Measured from the outer face of a hydraulic cylinder's head, inward:

- Job: guide the piston rod, keep its seal in place and carry its wiper.
- Head: M24 x 1.5 thread, 14 mm deep; then a bore of 20 mm down to 24 mm.
- Seal: 12 x 20 x 5 mm, at the bottom of that bore. It needs about 1 mm of end room.
- Wiper: 12 x 18 x 4 mm, pressed in from outside.
- Rod: 11.92 mm, ground and chromed; 483 mm stroke at up to 0.3 m/s.
- Oil at 14 bar acts on the seal.
- Outside the head, a floor lies 20 mm from the rod's axis. With the machine's table off, the cylinder can be unscrewed and lifted out.
- The part must come out for a change of seal.
- 120 a year.

Bronze runs well on a chromed rod, so one turned piece can be both bearing and plug. The bore is 12.00 mm, which leaves 0.08 on the rod, and guides it over about 22 mm.

The nose, 19.96 mm across, enters the seal's bore and ends 18 mm deep. That leaves a groove 6 mm long for the 5 mm seal. The flange stops on the head's face, so tightening never squeezes the seal.

Oil pushes outward with 1.4 N/mm² x 201 mm² = 280 N, which is little for an M24 thread engaged over more than 7 mm.

The 30 mm flange is 8 mm thick. It holds the wiper's 18 mm seat, 4 mm deep, and two flats 27 mm apart for a spanner. The gland can't be unscrewed in place: when the flats lie level, the floor leaves 20 - 13.5 = 6.5 mm for the spanner's lower jaw, which is about 14 mm wide. So the cylinder is lifted out before a change of seal. Thread and bore are cut in one holding, so they run true to each other.

CAD program (FreeCAD, mm):

```python
"""Rod gland. z = 0 is the head's outer face, and z points outward: depths in the head are negative."""

import math
import FreeCAD as App
import Part
from FreeCAD import Vector

SIDES = (-1, 1)

ROD_D = 12
ROD_GLAND_Z = (-18, 8)
ROD_GLAND_THREAD = (24, 1.5, 0, -11)
ROD_GLAND_FLATS = 27
ROD_SEAL = (20, 5)
ROD_WIPER = (18, 4)


def threaded(d, pitch, shoulder, tip):
    """The profile of an outside thread, from its relief at a shoulder to its chamfered tip."""
    way, deep, relief = math.copysign(1, tip - shoulder), round(0.7 * pitch, 1), math.ceil(3 * pitch) / 2
    return [(d / 2 - deep, shoulder), (d / 2 - deep, shoulder + way * relief), (d / 2, shoulder + way * relief), (d / 2, tip - way * deep), (d / 2 - deep, tip)]


def path(points):
    """The edges through points (r, z), in the YZ plane."""
    return Part.makePolygon([Vector(0, r, z) for r, z in points]).Edges


def make_rod_gland():  # guides the rod, and closes the seal's groove with its nose
    (tip, top), r, nose, cup = ROD_GLAND_Z, ROD_D / 2, ROD_SEAL[0] / 2 - 0.02, ROD_WIPER[0] / 2
    outside = path([(r, tip + 0.5), (r + 0.5, tip), (nose - 0.5, tip), (nose, tip + 1), (nose, ROD_GLAND_THREAD[3]),
                    *threaded(*ROD_GLAND_THREAD)[::-1], (15, 0), (15, top - 1)])
    # the rim, rounded to 1
    c = math.sqrt(0.5)
    rim = Part.Arc(Vector(0, 15, top - 1), Vector(0, 14 + c, top - 1 + c), Vector(0, 14, top)).toShape()
    inside = path([(14, top), (cup + 0.3, top), (cup, top - 0.5), (cup, top - ROD_WIPER[1]), (r, top - ROD_WIPER[1]), (r, tip + 0.5)])
    profile = Part.Face(Part.Wire(outside + [rim] + inside))
    gland = profile.revolve(Vector(0, 0, 0), Vector(0, 0, 1), 360)

    # flats on the flange
    for s in SIDES:
        y = ROD_GLAND_FLATS / 2 if s > 0 else -ROD_GLAND_FLATS / 2 - 5
        gland = gland.cut(Part.makeBox(40, 5, top + 1, Vector(-20, y, 0)))
    return gland.removeSplitter()


result = make_rod_gland()
Part.show(result)
```
